- Job: the hollow trunnion on one side of a robot's wrist. The wrist swings on it, and a drive shaft runs through it.
- Datum: wrist centre, z outward along the bend axis.
- Wrist body: face at z = 34, with a 46 pilot bore ringed by an O-ring step 50.2 across; four M4 threads on a 57 circle; a 3 mm pin hole on the same circle.
- Outside: ball bearing 65 x 85 x 10, from 47 to 57; lip seal for a 65 shaft, from 38.5 to 46.5.
- Inside: a 15 mm shaft in two bearings 32 x 9, at 27 and 48; its seal is 28 x 7, outboard of them. A retaining disc with four M3 screws on a 39 circle closes the inner end.
- A belt pulley begins at 68.
- Load: about 2 kN across the outer bearing in a hard stop.
- Water jets outside, grease inside.
- 600 a year.

Three bearings, two lip seals and a pilot share one axis here, so the stub is one turned piece. Pilot, journal and bearing seats are cut in a single chucking. C45 gives a steel track for the lip seal, and the journal is ground for it. The collar closes the outer end, so the bearing comes on from the wrist's side, across that track. A journal of 65.02 along its whole length would have it pressed on over the track, which it could score. The track is therefore 64.95, within the h11 that the seal asks for. The bearing's bore is 64.985 at the least, so it slides over the track and grips only on its seat.

Strength isn't the issue. The load acts 18 mm from the wrist's face and bends the stub with 36 N·m, under 2 MPa at its root.

From the inner end, a snout 46 across enters the wrist's pilot. Its wall of 7 mm holds the M3 threads, with 2 mm on either side. The seal's track follows from 34 to 46.5. A taper 0.5 long leads up to the bearing's seat, from 47 to 57, which is 0.02 oversize to grip the bearing. A 70 mm collar then stops the bearing's inner ring, and a 40 mm hub houses the shaft's seal and ends at 66, 2 short of the pulley.

Four 4.5 mm holes run through to the wrist's face. The collar's face, where they begin, is flat and wide enough for a sealing ring under each head, since water that enters the joint at the wrist's face, outside the O-ring, could otherwise follow the screws past the lip seal to the belt's side.

The part in FreeCAD (millimetres):

```python
"""J5 stub."""

import math
import FreeCAD as App
import Part
from FreeCAD import Vector

LEAD_IN = 0.5
JOURNAL_PRESS = 0.02
RING_PLAY = 0.02  # a ball bearing's standing ring slides: H7 or g6
PITCH = {3: 0.5, 4: 0.7, 5: 0.8, 6: 1, 8: 1.25, 10: 1.5, 12: 1.75}
TAP_DRILL = {3: 2.5, 4: 3.3, 5: 4.2, 6: 5, 8: 6.8, 10: 8.5, 12: 10.2}
CLEAR = {3: 3.4, 4: 4.5, 5: 5.5, 6: 6.6, 8: 9, 10: 11, 12: 13.5, 16: 18}
POINT = 1 / math.tan(math.radians(59))  # a 118 degree drill point's length over its radius
WAYS = {"+Z": App.Rotation(), "-Z": App.Rotation(Vector(1, 0, 0), 180)}
CENTRE = [(0, 0)]


def spigot_r(pilot):
    """The radius of what slides into a pilot bore; the play comes off it."""
    return (pilot - (0.03 if pilot <= 100 else 0.1)) / 2


def facing(way, x=0, y=0, z=0):
    """The plane through a point that looks along +Z or -Z."""
    return App.Placement(Vector(x, y, z), WAYS[way])


def polar(r, angle):
    return r * math.cos(math.radians(angle)), r * math.sin(math.radians(angle))


def circle_of(count, diameter, start=0):
    return tuple(polar(diameter / 2, start + 360 * k / count) for k in range(count))


def spun(profile):
    """A solid of revolution about Z, from corners (radius, height)."""
    corners = [Vector(r, 0, z) for r, z in profile]
    face = Part.Face(Part.makePolygon(corners + corners[:1]))
    return Part.makeSolid(face.revolve(Vector(0, 0, 0), Vector(0, 0, 1), 360))


def drilled(face, points, d, depth, thread=0):
    """Drilled or reamed holes that enter a face; tapped if thread gives a depth."""
    core = (TAP_DRILL[d] if thread else d) / 2
    profile = [(0, 0), (d / 2, 0)]
    if thread:
        profile += [(d / 2, -thread), (core, -thread)]
    tool = spun([*profile, (core, -depth), (0, -depth - POINT * core)])
    return [tool.transformed((face * App.Placement(Vector(x, y, 0), App.Rotation())).toMatrix()) for x, y in points]


def tapped(face, points, size, thread, run_out=3):
    """A run-out of two pitches takes a bottoming tap; it keeps a hole blind in a wall that seals."""
    return drilled(face, points, size, thread + run_out * PITCH[size], thread)


STUB_BEARING = (65, 85, 10)
STUB_BEARING_END = 57
WRIST_HALF = 34
SHAFT_BEARING, SHAFT_BEARINGS_AT, SHAFT_SEAL, SHAFT_COLLAR, END_PLAY = (15, 32, 9), (27, 48), (15, 28, 7), 18, 0.1  # 6002
SNOUT_D = 46
RETAINER_POINTS = circle_of(4, 39, 45)
STUB_CIRCLE, STUB_COLLAR, STUB_HUB = 57, (70, 59), (40, 66)  # diameter and end
STUB_POINTS = circle_of(4, STUB_CIRCLE, 45)
DOWEL_LENGTH, DOWEL_FIT = {3: 8, 4: 8, 6: 12, 8: 16}, 0.02


def dowel(face, circle, angle, d, proud=0):
    """The tight hole of a diamond pin, pressed into the piece behind its face."""
    proud = proud or DOWEL_LENGTH[d] / 2
    x, y = polar(circle / 2, angle)
    place = face * App.Placement(Vector(x, y, 0), App.Rotation(Vector(0, 0, 1), angle))
    return drilled(place, CENTRE, d - DOWEL_FIT, DOWEL_LENGTH[d] - proud + 1)


STUB_DOWEL = dowel(facing("-Z", z=WRIST_HALF), STUB_CIRCLE, 180, 3)


def eased(*profile):
    """A turned profile; a third number chamfers that corner."""
    out = []
    for k, (r, z, *size) in enumerate(profile):
        for other in (profile[k - 1], profile[(k + 1) % len(profile)]) if size else ():
            share = size[0] / math.dist(other[:2], (r, z))
            out.append((r + (other[0] - r) * share, z + (other[1] - z) * share))
        out += [] if size else [(r, z)]
    return out


SNOUT_END = SHAFT_BEARINGS_AT[0]
STUB_JOURNAL = STUB_BEARING[0] + JOURNAL_PRESS
STUB_TRACK, STUB_SEAT = STUB_BEARING[0] - 0.05, STUB_BEARING_END - STUB_BEARING[2]  # the lip seal's track, h11, so that the bearing slides over it to its seat
SHAFT_SEAT_END = SHAFT_BEARINGS_AT[1] + SHAFT_BEARING[2] + END_PLAY
SHAFT_SEAL_END = SHAFT_SEAT_END + 0.4 + SHAFT_SEAL[2]
RETAINER_HOLES = tapped(facing("-Z", z=SNOUT_END), RETAINER_POINTS, 3, 8)


def snout(end):
    """The bore for a shaft's seal and bearings, from its far end inward, and the tip of the snout round it."""
    seal, seat = SHAFT_SEAL[1] / 2, (SHAFT_BEARING[1] + RING_PLAY) / 2
    return [(SHAFT_COLLAR / 2, end), (SHAFT_COLLAR / 2, SHAFT_SEAL_END), (seal, SHAFT_SEAL_END), (seal, SHAFT_SEAT_END, 0.3), (seat, SHAFT_SEAT_END),
            (seat, SNOUT_END, LEAD_IN), (spigot_r(SNOUT_D), SNOUT_END, LEAD_IN)]


STUB_PROFILE = eased(
    *snout(STUB_HUB[1]), (spigot_r(SNOUT_D), WRIST_HALF), (STUB_TRACK / 2, WRIST_HALF, 1), (STUB_TRACK / 2, STUB_SEAT - LEAD_IN),
    (STUB_JOURNAL / 2, STUB_SEAT), (STUB_JOURNAL / 2, STUB_BEARING_END),
    (STUB_COLLAR[0] / 2, STUB_BEARING_END), (STUB_COLLAR[0] / 2, STUB_COLLAR[1], 0.3), (STUB_HUB[0] / 2, STUB_COLLAR[1]), (STUB_HUB[0] / 2, STUB_HUB[1], 1))
STUB_SCREW_HOLES = drilled(facing("+Z", z=STUB_COLLAR[1]), STUB_POINTS, CLEAR[4], STUB_COLLAR[1] - WRIST_HALF + 1)

result = spun(STUB_PROFILE).cut(STUB_SCREW_HOLES + RETAINER_HOLES + STUB_DOWEL)
Part.show(result)
```
